Slides dry in a narrow oven at up to 65 °C, and paraffin drips off them. Something must catch the wax and come out for cleaning.

- The oven's inside is 130 x 49.5 mm, with a flat floor. Its rim is 124.5 mm above the floor.
- Warm air enters through one short side, from 14 to 31 mm above the floor, and must not be blocked.
- The rack of slides hangs with its bottom 35.5 mm above the floor. It leaves 11 mm free along one long wall and 6.5 mm along the other, and moves straight up and down.
- Separate 1 mm plates will close the two short ends; leave room for them.
- The user takes it out from above with two fingers, without reaching into the hot oven.
- Wax, traces of xylene, detergent. 400 a year.

The catcher is a shallow channel, with the grip in the same blank. I fold it from 1 mm stainless 304, which can be scraped and washed and takes the welded end plates.

It is 126 mm long; with two 1 mm ends that makes 128 mm, and 1 mm of play remains at each end. The width is 47.5 mm, again 1 mm a side. The walls are 10 mm high, 4 mm below the air inlet, and hold about 126 × 45.5 × 9 = 52 ml of wax.

One long wall runs on upwards as a tab, 24 mm wide. It stands in the 11 mm gap beside the rack and ends 134.5 mm above the tray's underside, 10 mm over the oven's rim, where fingers can grip it. Its top corners have 5 mm radii. With two folds and no separate handle, there is nothing to work loose in the heat.

The bare tab can get nearly as hot as the oven, though: up to 65 °C, where a metal grip should stay below 55 °C. Taken out hot, the tray could burn the fingers and spill liquid wax, and a plastic sleeve on the tab would cure only the first. So the tray comes out cold. I ask the designer of the deck beside the oven for a notice there, 80 x 30 mm, laser-marked in the steel so that xylene can't lift it. It shows the hot-surface sign and says: "Switch the heat off. Take the wax tray out only when it is cool and the wax has set." It protects only a user who heeds it.

The model, in build123d:

```python
"""Wax tray. A channel between two welded ends; its tab stands above the oven's rim."""

from build123d import *

CHASSIS_T = 2
PANEL_T = 1.5
COVER_T = 1
PITCH, STATIONS = 56, 13
STATION_Y = [70 + PITCH * k for k in range(STATIONS)]
LOAD_Y = STATION_Y[-1]
REAR_ROW = 268
RIM_Z = 226
DIVIDER_Y = 713
OVEN_Y = (DIVIDER_Y + CHASSIS_T, LOAD_Y + 24)
OVEN_FLOOR = 100
WAX_TRAY = (126, 47.5, 10)
X, Y, Z = Vector(1, 0, 0), Vector(0, 1, 0), Vector(0, 0, 1)
VIEWS = {"x": (Plane.YZ, X), "y": (Plane.XZ, Y), "z": (Plane.XY, Z)}


def on(place, *point):
    return (place * Pos(*point)).position


wax_tray = Pos(REAR_ROW, (sum(OVEN_Y) - PANEL_T) / 2, OVEN_FLOOR + PANEL_T)


def outline(corners):
    with BuildSketch(mode=Mode.PRIVATE) as sketch:
        Polygon(*[c[:2] for c in corners], align=None)
        for c in corners:
            if len(c) > 2:
                fillet(sketch.vertices().sort_by_distance((*c[:2], 0))[0], c[2])
    return sketch.face()


def beside(corners, by):
    """The corners of a line to the left of the given one, by one distance or by one for each edge."""
    points = [complex(*c[:2]) for c in corners]
    ways = [(b - a) / abs(b - a) for a, b in zip(points, points[1:])]
    by = by if isinstance(by, list) else [by] * len(ways)
    mitres = [(s * b - t * a) / (b / a).imag for a, b, s, t in zip(ways, ways[1:], by, by[1:])]
    moved = [p + m for p, m in zip(points, [1j * ways[0] * by[0], *mitres, 1j * ways[-1] * by[-1]])]
    return [(p.real, p.imag) for p in moved]


def folded(corners, t):
    """The section of a sheet to the left of the corners; inside radii are t unless given."""
    near, far = list(corners), beside(corners, t)
    for k in range(1, len(corners) - 1):
        a, b, c = (complex(*p[:2]) for p in corners[k - 1:k + 2])
        r, left = (*corners[k], t)[2], ((c - b) / (b - a)).imag > 0
        near[k], far[k] = (*near[k][:2], r + t * left), (*far[k], r + t * (not left))
    return near + far[::-1]


def prism(view, corners, start, end, mode=Mode.ADD, place=Location()):
    plane, way = VIEWS[view]
    extrude(place * Pos(way * start) * plane.location * outline(corners), end - start, on(place, *way) - place.position, mode=mode)


def about(middle, half):
    return middle - half, middle + half


long, wide, high = WAX_TRAY
top = RIM_Z + 10 - wax_tray.position.Z
with BuildPart() as piece:
    prism("x", folded([(-wide / 2, high), (-wide / 2, 0), (wide / 2, 0), (wide / 2, high)], COVER_T), *about(0, long / 2))
    prism("y", [(-12, high), (12, high), (12, top, 5), (-12, top, 5)], -wide / 2, COVER_T - wide / 2)

result = piece.part
```
